A small quadcopter's arm is an open channel with a motor standing in a pod at its end; this part closes the channel over the motor's leads and keeps the motor from rising. Measure x from the hinge axis toward the pod and z from the floor. The arm's top face is at z 19.9, 5.8 mm wide, with a channel 3.5 mm wide. A 4 mm hinge post passes through at x 0, under a deck at z 22.6. The arm folds under the deck's rim, which comes down to z 21.4 between 5.1 and 6.1 mm from the hinge axis, and past a spring finger that hangs from the deck 4 mm from that axis. At x 16 stands the 7 mm motor, its top at z 26, with a 2.5 mm bush round the shaft; the propeller's hub turns from z 27.5 up. On the pod's far side, at 4.5 mm radius, a lug 2.2 mm wide stands out 0.55 mm with its underside at z 16.9; nothing may go below z 15.7 there. The motor sheds about 1.5 W and lifts up to 0.2 N. It must go on from above without tools or screws, 800,000 times a year.

No screws and 800,000 pieces call for a snap-on injection moulding. ABS is springy enough for the latch and stiff enough for the lid, which is 1.3 mm thick.

Over the motor the lid becomes a cage. Its roof starts 0.05 mm above the can and ends at z 27.15, which leaves 0.35 mm under the propeller's hub. Four windows above z 23.4 leave posts 2.6 mm wide and open the can to the air, since it has 1.5 W to shed. The 2.9 mm eye clears the bush.

At the far side a loop, 4.9 mm wide, reaches down to z 15.7 and hooks under the lug. Slits of 0.8 mm on both sides free it from the cage's ring, so it can spring from the roof. Two low ribs enter the channel with 0.07 mm to spare on each side and locate the lid.

At the hinge a round boss with a 4.2 mm bore fills the height to 0.15 mm under the deck, which keeps the arm from lifting.

CAD program (build123d, mm):

```python
"""Arm cover."""

import math
from build123d import *

ARM_LENGTH = 16  # hinge to rotor
WALL = 1
LEAST_DRAFT = 0.6
EAR_TOP = 23.6
DECK_Z = EAR_TOP - WALL
POST_D = 4
PLAY = 0.2
ROOT_R = 3.95
BEAM_WIDTH = 5.8
BEAM_WALL = 1.15
ARM_TOP = 19.9
LID_TOP = 21.2
POD_R = 4.5
CAGE_SILL, CAGE_POST, CAGE_EYE, CAGE_ROOF = 23.4, 2.6, 2.9, 1.1
MOTOR_D = 7
MOTOR_TOP = 26
COLLAR_TOP = 15.7
LATCH_WIDTH = 4.9
LATCH_BOTTOM = COLLAR_TOP
LATCH_BAR = 1.15
LUG_WIDTH = 2.2
LATCH_SLIT = 0.8
UP = (Align.CENTER, Align.CENTER, Align.MIN)


def slope(degrees):
    return math.tan(math.radians(degrees))


def block(x0, x1, y0, y1, z0, z1):
    return Solid.make_box(abs(x1 - x0), abs(y1 - y0), abs(z1 - z0), Plane((min(x0, x1), min(y0, y1), min(z0, z1))))


def ring_of(points):
    return Wire.make_polygon([Vector(*p) for p in points])


def rib(x0, x1, y0, y1, root, tip, draft=LEAST_DRAFT):
    """A block that narrows from its root to its tip."""
    (x0, x1), (y0, y1), lean = sorted((x0, x1)), sorted((y0, y1)), abs(tip - root) * slope(draft)
    return Solid.make_loft([ring_of([(x0 + d, y0 + d, z), (x1 - d, y0 + d, z), (x1 - d, y1 - d, z), (x0 + d, y1 - d, z)]) for d, z in ((0, root), (lean, tip))], True)


def peg(d, root, tip, at=(0, 0), draft=LEAST_DRAFT):
    """A round boss or core pin, d across at its root."""
    plane, length = Plane((*at, root), z_dir=(0, 0, math.copysign(1, tip - root))), abs(tip - root)
    return Solid.make_cone(d / 2, d / 2 - length * slope(draft), length, plane) if draft else Solid.make_cylinder(d / 2, length, plane)


def latch_window():
    return rib(ARM_LENGTH + POD_R - 0.05, ARM_LENGTH + POD_R + 2, -LUG_WIDTH / 2 - 0.15, LUG_WIDTH / 2 + 0.15, CAGE_SILL, LATCH_BOTTOM + LATCH_BAR)


def motor_room():
    return peg(MOTOR_D + 0.28, ARM_TOP, MOTOR_TOP + 0.05, (ARM_LENGTH, 0))


pod, half, cage = (ARM_LENGTH, 0), BEAM_WIDTH / 2, MOTOR_TOP + 0.05
with BuildPart() as cover:
    with Locations((ARM_LENGTH / 2, 0, ARM_TOP)):
        Box(ARM_LENGTH, BEAM_WIDTH, LID_TOP - ARM_TOP, align=UP)
    fillet(cover.edges().filter_by(Axis.X).group_by(Axis.Z)[-1], 1)
    add(peg(2 * ROOT_R - 0.3, ARM_TOP, DECK_Z - 0.15))
    inside = half - BEAM_WALL - 0.07  # two ribs locate it in the channel, across and against the latch
    add([block(ROOT_R + 0.5, ARM_LENGTH - POD_R - 0.08, side * inside, side * (inside - WALL), ARM_TOP - 0.7, ARM_TOP) for side in (-1, 1)])
    # cage over the motor, with four windows
    cap = peg(2 * POD_R + 0.45, ARM_TOP, cage + CAGE_ROOF, pod)
    add(cap.fillet(0.9, cap.edges().sort_by(Axis.Z)[-1:]))
    with BuildSketch(Plane.XY.offset(CAGE_SILL)):
        with Locations(pod):
            Circle(POD_R + 1)
            Circle(CAGE_EYE / 2 + WALL, mode=Mode.SUBTRACT)
            Rectangle(3 * POD_R, CAGE_POST, mode=Mode.SUBTRACT)
            Rectangle(CAGE_POST, 3 * POD_R, mode=Mode.SUBTRACT)
    extrude(amount=5, taper=-LEAST_DRAFT, mode=Mode.SUBTRACT)
    # latch loop over the pod's lug: between two slits, it springs from the cage's roof
    wall = ARM_LENGTH + POD_R
    add(rib(wall, wall + LATCH_BAR + 0.05, -LATCH_WIDTH / 2, LATCH_WIDTH / 2, ARM_TOP, LATCH_BOTTOM))
    add(rib(wall - 1.2, wall + LATCH_BAR + 0.05, -LATCH_WIDTH / 2, LATCH_WIDTH / 2, ARM_TOP, LID_TOP))
    add([latch_window(), *(rib(ARM_LENGTH + CAGE_POST / 2 + 0.1, wall + 2, side * LATCH_WIDTH / 2, side * (LATCH_WIDTH / 2 + LATCH_SLIT), CAGE_SILL + 0.1, ARM_TOP - 0.1) for side in (-1, 1))], mode=Mode.SUBTRACT)
    add([motor_room(), peg(CAGE_EYE, cage, cage + 2, pod, 0), peg(POST_D + PLAY, ARM_TOP - 1, EAR_TOP, draft=0)], mode=Mode.SUBTRACT)

result = cover.part
```
